This part anchors the end of a flexible sleeve through which a 1.6 mm cable is pushed and pulled. The sleeve's far end travels, so the anchor must swing with it.

Take the pivot's centre on the panel's face as datum; left and right are as seen through the panel, from its other side. The pivot is a brass spacer, 7 across and 15 long, with a 9 mm washer on its end. The cable runs vertically, 8 to the right of the pivot and 9 off the panel; it comes from a rotor below. The sleeve arrives from above. It is 3.2 across and ends in a 4.9 mm ferrule, 4.5 long, under a nut with an M6 stud 7 long.

A cover's edge stands 16 to the right of the pivot, up to 10 below it, and from there slants away to the upper right at 45 degrees. A 5.6 mm screw head, 4 to the right and 11 below, limits the swing. The cable pulls with up to 12 N. The yearly need is 300.

The block slides on brass and guides a moving cable, both without oil. Acetal does that, and 300 small blocks are quickly milled.

It is 22 x 22 and 14.7 thick. On the 15 mm spacer that leaves 0.3 of end play under the washer, so the screw clamps the spacer and never the block. The pivot hole of 7.2 lets it turn freely.

On the cable's line an M6 thread enters from the top, 9 deep, with its core drilled to 11. The ferrule rests on that floor while the nut squeezes it. From there a 2 mm bore leads the cable out at the bottom with 0.4 of play. The threaded hole ends above the pivot hole, with 1.4 mm of acetal between their heights. The lower right corner stands about 4 mm off the cover's slanted edge, and passes the foot of the slant with 3 mm to spare, which leaves room to swing.

The bore's lower mouth is rounded to a radius of 3. The block turns 21 degrees before it meets the screw head, and a pull of 12 N then presses the moving cable on the mouth with over 4 N; a sharp edge there would wear it. The round opens to 8 across, which leaves 1.7 of acetal to the block's outer face.

CAD program (OpenSCAD, mm):

```openscad
// Guide block. The pivot's centre on the panel's face lies at (10, 515, 181); x runs to the right, z up, and y off the panel toward the block. The front is the panel's other side.

$fn = 96;
eps = 0.01;

PITCH = 1;  // M6
REAR = 515;
ROTOR = 53;
CABLE_R = 35;
GROOVE_Y = 524;
SHROUD_T = 15;
GUIDE_X = [3, 25];
GUIDE_Z = [175, 197];
GUIDE_PIVOT = [10, 181];

cable = ROTOR - CABLE_R;
thickness = SHROUD_T - 0.3;

// Extrudes a sketch in x and z from y0 to y1.
module prism(y0, y1) {
    translate([0, y1, 0])
        rotate([90, 0, 0])
            linear_extrude(y1 - y0)
                children();
}

module rect(u, v, radius) {
    offset(r = radius)
        offset(delta = -radius)
            translate([u[0], v[0]])
                square([u[1] - u[0], v[1] - v[0]]);
}

// A blind thread down from the origin, with the tap drill's hole below it.
module tap(d, depth, pitch) {
    drilled = depth + 2 * pitch;
    translate([0, 0, -depth])
        cylinder(d = d, h = depth + eps);
    translate([0, 0, -drilled])
        cylinder(d = d - pitch, h = drilled);
}

// A bore up from the origin, its mouth rounded.
module rounded_bore(d, depth, radius) {
    r = d / 2;
    rotate_extrude()
        polygon(concat(
            [[0, -eps], [r + radius, -eps]],
            [for (a = [270 : -3.75 : 180])
                [r + radius + radius * cos(a), radius + radius * sin(a)]],
            [[r, depth], [0, depth]]
        ));
}

difference() {
    prism(REAR, REAR + thickness)
        rect(GUIDE_X, GUIDE_Z, 1);

    translate([cable, GROOVE_Y, GUIDE_Z[1]])
        tap(6, 9, PITCH);

    // the moving cable leans on this mouth when the block swings
    translate([cable, GROOVE_Y, GUIDE_Z[0]])
        rounded_bore(2, 14, 3);

    // swivels on a spacer
    prism(REAR - eps, REAR + SHROUD_T)
        translate(GUIDE_PIVOT)
            circle(d = 7.2);
}
```
